- A rubber track runs round wheels made of two equal discs, one on each side of a carrier. Design the disc. Datum: the middle plane of the track.
- Track: 52 mm wide; its inner face runs at 47 mm radius. Drive lugs 5.5 mm high fill the middle 24 mm and must pass between the discs.
- Carrier: 18 mm wide, with a 10 x 22 x 6 ball bearing flush in each face. The bearing's inner ring turns with the disc; its outer ring stands still.
- Axle: 9.96 mm across. It ends 24.7 mm from the datum and is tapped M6 for a cap with a 15 mm flange.
- Load: up to 450 N radially on each disc, from the track's pull and the vehicle's weight.
- Mud and stones get in; mass counts.
- 1,600 a year.

The lugs and the track's edge fix where the disc may touch. Its rim runs from 13 to 25 mm off the middle, 1 mm clear of the lugs and 1 mm inside the edge.

I turn it from 6061. The hub meets the bearing on a land 13.6 mm across and 1 mm high, so it presses on the inner ring and clears the outer one. Its outer face stands 0.3 mm beyond the axle's end, so the cap clamps the disc and not the axle.

Between hub and rim a web of 1.5 mm is enough, with five 16 mm holes to save mass. The rim is 2 mm thick under the track and backed by a thicker ring at the outer face, where stones strike. The disc is anodised.

The part in CadQuery (millimetres):

```python
"""Wheel disc. One side of an idler or road wheel; z = 0 is the middle of the track."""

import cadquery as cq

EDGE = 0.5  # lead-in chamfer
TRACK_W = 52
LUG_W = 24
DISC_R, DISC_HUB_R, DISC_HOLE, DISC_HOLE_R = 47, 14, 16, 26
CARRIER_W = 18

hub, inside, face = CARRIER_W / 2, LUG_W / 2 + 1, TRACK_W / 2 - 1

section = [
    (5, hub),
    (6.8, hub),
    (6.8, hub + 1),
    (9, hub + 1),
    (9, face - 3.5),
    (DISC_R - 2, face - 3.5),
    (DISC_R - 2, inside),
    (DISC_R - EDGE, inside),
    (DISC_R, inside + EDGE),
    (DISC_R, face - 1),
    (DISC_R - 1, face),
    (DISC_R - 7, face),
    (DISC_R - 7, face - 2),
    (DISC_HUB_R, face - 2),
    (DISC_HUB_R, face),
    (5, face),
]
part = cq.Workplane("XZ").polyline(section).close().revolve(360, (0, 0), (0, 1))

holes = (
    cq.Workplane("XY", origin=(0, 0, inside))
    .polarArray(DISC_HOLE_R, 43, 360, 5)
    .circle(DISC_HOLE / 2)
    .extrude(face - inside)
)

result = part.cut(holes)
```
